It closes an 8 bar gripper cylinder and carries the linkage above. Datum: its seat on the body, z up, x across the width.

- Below: a 17 mm seat, O-ring 14.5 x 1.5. Air enters at z -13.7; the piston's washer stops at z -15.15.
- Rod 5.97 mm, with O-ring 6 x 1.5 and bush 10 x 4 mm. Its 10 mm stem comes down to z -7.2.
- The rod's fork, 12.16 x 8 mm with its corners turned to a diameter of 13.8 mm, needs side guidance against 144 N at its pins, which move from z 8.15 to 17.7.
- Two jaw hubs, 4 mm thick, radius 8.1, turn on 3 x 14 mm pins at x ±8.5, z 12.5. Each jaw bears 1.3 Nm about every axis.
- Four M2 x 16 screws at x ±12.9, y ±5.8; a 2 mm dowel at (9.9, 4.2).
- A band, 30.8 x 16.4 mm inside at its foot and tapering by 0.6 degrees a side, stands on the body around it. Two tongues on the band, 3.8 mm wide, reach in under the hubs as far as x ±14.2, from z 4.8 to 6.1.
- A cap, 31 x 16.6 mm inside at its rim and tapering by 0.6 degrees a side, drops over it, down to the band at z 3.5. Its hooks, at x ±2.5, y ±6.4, catch upward at z 1.6.
- 5,000 a year.

Jaws and fork must stay true to each other, so one piece carries both, and each play comes from one cut. It is 6061-T6: the spigot is turned, the block milled standing on it, and hard anodising gives the running faces.

The way is 12.2 mm wide and guides the fork with 0.04 mm of play. A slot of 4.04 mm bears on both flanks of each hub, so a twisted jaw leans on the slot before it cocks on its pin. The pin seats are 3.015 mm and hold about 5 mm of the pin on each side. They end at a step, with a 2.6 mm hole behind to push the pin out.

The spigot is 16.96 mm, with a 14.6 mm groove for the O-ring. Below that it narrows to 15 mm, so air from the port can spread round it. The bush, pressed in from above, shuts in the rod's O-ring.

A 45 degree cone at the top leads the cap on. Recesses in the broad sides leave a bead for its hooks.

CAD program (CadQuery, mm):

```python
"""Bore cover."""

import math
import cadquery as cq

WIDTH, THICK, BODY_H = 33.4, 19, 49
SIDE_R = 55
MOUTH_D = 17
PIVOT_X, PIVOT_Z = 8.5, 61.5
HUB_T = 4
HUB_R = 8.1
PIVOT_PIN_D = 3
PIVOT_PIN_L = 14
PIVOT_SEAT_D, PIVOT_LEAD, PUSH_HOLE_D = PIVOT_PIN_D + 0.015, 0.3, 2.6
DRIVE_ARM = 4.5
DRIVE_X = PIVOT_X - DRIVE_ARM
FORK_EYE = 2.1
WAY_W = 2 * (DRIVE_X + FORK_EYE)
COVER_D, COVER_L, COVER_EDGE = MOUTH_D - 0.04, 15.15, 0.3
COVER_NOSE_D, COVER_NOSE_H, COVER_NECK_D, COVER_NECK_Z = 11, 0.6, 15, -12.6
COVER_GROOVE_D = 14.6
COVER_GROOVE_Z = -11
O_RING_GROOVE_W = 2
WELL_D, WELL_DEPTH, GLAND_D, GLAND_LEAD, ROD_HOLE_D = 10.4, 7.5, 8.5, 0.2, 6.3
BUSH_D = 10
BUSH_L = 4
BUSH_Z = -WELL_DEPTH - BUSH_L
BLOCK_INSET, BLOCK_CORNER_R, BLOCK_H, BLOCK_TOP_D, BLOCK_CUT = 1.5, 1, 18.5, 20, 0.2
BLOCK_Y = THICK / 2 - BLOCK_INSET
WAY_T, WAY_R, WAY_FLOOR = WELL_D, 2, 2
SIDE_PLAY, HUB_REST = 0.04, 0.15
HUB_SLOT_W, HUB_SLOT_Z = HUB_T + SIDE_PLAY, PIVOT_Z - BODY_H - HUB_R - HUB_REST
HUB_SLOT_KNEE = math.sqrt(BLOCK_TOP_D**2 - HUB_SLOT_W**2) / 2  # where its edges turn down the cone
RECESS_W, RECESS_Y, RECESS_R, BARB, BEAD_Z, BEAD_H = 11, 6.1, 2, 0.4, 1.8, 1.4
UNDERCUT_R = 4
SCREW_HOLE_D = 2.2
SCREW_X = 12.9
SCREW_Y = 5.8
SCREW_SEAT = 11.5
SCREW_ROOM_R = 2.1
DOWEL_D = 2
DOWEL_L = 6
DOWEL_X = 9.9
DOWEL_Y = 4.2
DOWEL_HOLE_D = DOWEL_D + 0.02
DOWEL_LEAD = 0.2
DOWEL_END_PLAY = 0.6
CAP_GAP = 0.3
HOOK_Y = RECESS_Y + CAP_GAP


def side_x(y):
    """Half the width of the body at y."""
    return WIDTH / 2 - SIDE_R + math.sqrt(SIDE_R**2 - y**2)


def plan(corner_r, wall=0):
    """The outline that body, band, cap and the cover's block share, drawn in by a wall."""
    x, y = side_x(THICK / 2 - wall) - wall, THICK / 2 - wall
    return (
        cq.Sketch()
        .arc((x, -y), (WIDTH / 2 - wall, 0), (x, y))
        .segment((x, y), (-x, y))
        .arc((-x, y), (wall - WIDTH / 2, 0), (-x, -y))
        .segment((-x, -y), (x, -y))
        .assemble()
        .vertices()
        .fillet(corner_r)
    )


def half_section(*points):
    """A turned piece's section from (diameter, z) points."""
    return cq.Workplane("XZ").polyline([(d / 2, z) for d, z in points]).close()


e, nose_top, groove_top = COVER_EDGE, COVER_NOSE_H - COVER_L, COVER_GROOVE_Z + O_RING_GROOVE_W
gland_z, pivots = BUSH_Z - O_RING_GROOVE_W, [(side * PIVOT_X, PIVOT_Z - BODY_H) for side in (-1, 1)]

# Spigot with its O-ring groove, and the block under its cone
cover = half_section(
    (0, -COVER_L), (COVER_NOSE_D, -COVER_L), (COVER_NOSE_D, nose_top), (COVER_NECK_D - 2 * e, nose_top),
    (COVER_NECK_D, nose_top + e), (COVER_NECK_D, COVER_NECK_Z - 2 * e), (COVER_D, COVER_NECK_Z + 2 * e),
    (COVER_D, COVER_GROOVE_Z), (COVER_GROOVE_D, COVER_GROOVE_Z), (COVER_GROOVE_D, groove_top), (COVER_D, groove_top),
    (COVER_D, 0), (BLOCK_TOP_D + 2 * BLOCK_H, 0), (BLOCK_TOP_D, BLOCK_H), (0, BLOCK_H),
).revolve(360, (0, 0, 0), (0, 1, 0))
block = (
    cq.Workplane("XY", origin=(0, 0, -BLOCK_CUT))
    .placeSketch(plan(BLOCK_CORNER_R, BLOCK_INSET))
    .extrude(BLOCK_CUT + BLOCK_H)
)
surround = (
    cq.Workplane("XY", origin=(0, 0, -BLOCK_CUT))
    .circle(BLOCK_TOP_D + BLOCK_H)
    .extrude(BLOCK_CUT + BLOCK_H)
    .cut(block)
)
cover = cover.cut(surround)

# The fork's way and the hubs' slot, with lead-ins along their upper edges
way = (
    cq.Workplane("XY", origin=(0, 0, WAY_FLOOR))
    .rect(WAY_W, WAY_T)
    .extrude(BLOCK_H)
    .edges("|Z")
    .fillet(WAY_R)
)
way_rim = cq.selectors.BoxSelector(
    (-WAY_W / 2 - e, -WAY_T / 2 - e, BLOCK_H - e), (WAY_W / 2 + e, WAY_T / 2 + e, BLOCK_H + e), boundingbox=True
)
cover = cover.cut(way).faces(">Z").edges(way_rim).chamfer(e)
cover = cover.cut(
    cq.Workplane("XY", origin=(0, 0, HUB_SLOT_Z)).rect(WIDTH, HUB_SLOT_W).extrude(BLOCK_H)
)
for side, slope in ((1, 0), (1, 1), (-1, 1)):
    lead_in = cq.Plane((side * HUB_SLOT_KNEE, 0, BLOCK_H), (0, 1, 0), (1, 0, -side * slope))
    cover = cover.cut(cq.Workplane(lead_in).polygon(4, HUB_SLOT_W + 2 * e).extrude(WIDTH, both=True))

# Well for the fork's foot, bush seat, seal gland and rod hole
well = half_section(
    (0, WAY_FLOOR), (WELL_D, WAY_FLOOR), (WELL_D, -WELL_DEPTH), (BUSH_D, -WELL_DEPTH - (WELL_D - BUSH_D) / 2), (BUSH_D, BUSH_Z),
    (GLAND_D + 2 * GLAND_LEAD, BUSH_Z), (GLAND_D, BUSH_Z - GLAND_LEAD), (GLAND_D, gland_z), (ROD_HOLE_D, gland_z),
    (ROD_HOLE_D, -COVER_L), (0, -COVER_L),
).revolve(360, (0, 0, 0), (0, 1, 0))
cover = cover.cut(well)

# Recesses: down to the bead, across its face, and under it
for y, z0, z1, r, spread in ((RECESS_Y, BEAD_Z + BEAD_H, BLOCK_H, RECESS_R, 0), (HOOK_Y + BARB, -BLOCK_CUT, BLOCK_H, RECESS_R, 0),
                             (RECESS_Y, -BLOCK_CUT, BEAD_Z, UNDERCUT_R, UNDERCUT_R - RECESS_R)):
    recesses = (
        cq.Workplane("XY", origin=(0, 0, z0))
        .rarray(1, 2 * y + THICK, 1, 2)
        .rect(RECESS_W + 2 * spread, THICK)
        .extrude(z1 - z0)
        .edges("|Z")
        .fillet(r)
    )
    cover = cover.cut(recesses)

# Screw holes, with the corners cut down to the heads' seats
cover = cover.cut(
    cq.Workplane("XY").rarray(2 * SCREW_X, 2 * SCREW_Y, 2, 2).circle(SCREW_HOLE_D / 2).extrude(BLOCK_H)
)
screw_room = (
    cq.Workplane("XY", origin=(0, 0, SCREW_SEAT))
    .rarray(2 * (SCREW_X - SCREW_ROOM_R) + THICK, 2 * (SCREW_Y - SCREW_ROOM_R) + THICK, 2, 2)
    .rect(THICK, THICK)
    .extrude(BLOCK_H)
    .edges("|Z")
    .fillet(SCREW_ROOM_R)
)
cover = cover.cut(screw_room)

# Pivot seats, each ending at a step, behind which a smaller hole lets the pin be pushed out
cover = (
    cover.copyWorkplane(cq.Workplane("XZ", origin=(0, -BLOCK_Y, 0)))
    .pushPoints(pivots)
    .cskHole(PIVOT_SEAT_D, PIVOT_PIN_D + 2 * PIVOT_LEAD, 90, BLOCK_Y + PIVOT_PIN_L / 2)
    .pushPoints(pivots)
    .hole(PUSH_HOLE_D, 2 * BLOCK_Y)
)
cover = (
    cover.copyWorkplane(cq.Workplane(cq.Plane((DOWEL_X, DOWEL_Y, 0), (1, 0, 0), (0, 0, -1))))
    .pushPoints([(0, 0)])
    .cskHole(DOWEL_HOLE_D, DOWEL_HOLE_D + 2 * DOWEL_LEAD, 90, DOWEL_L / 2 + DOWEL_END_PLAY)
)

result = cover
```
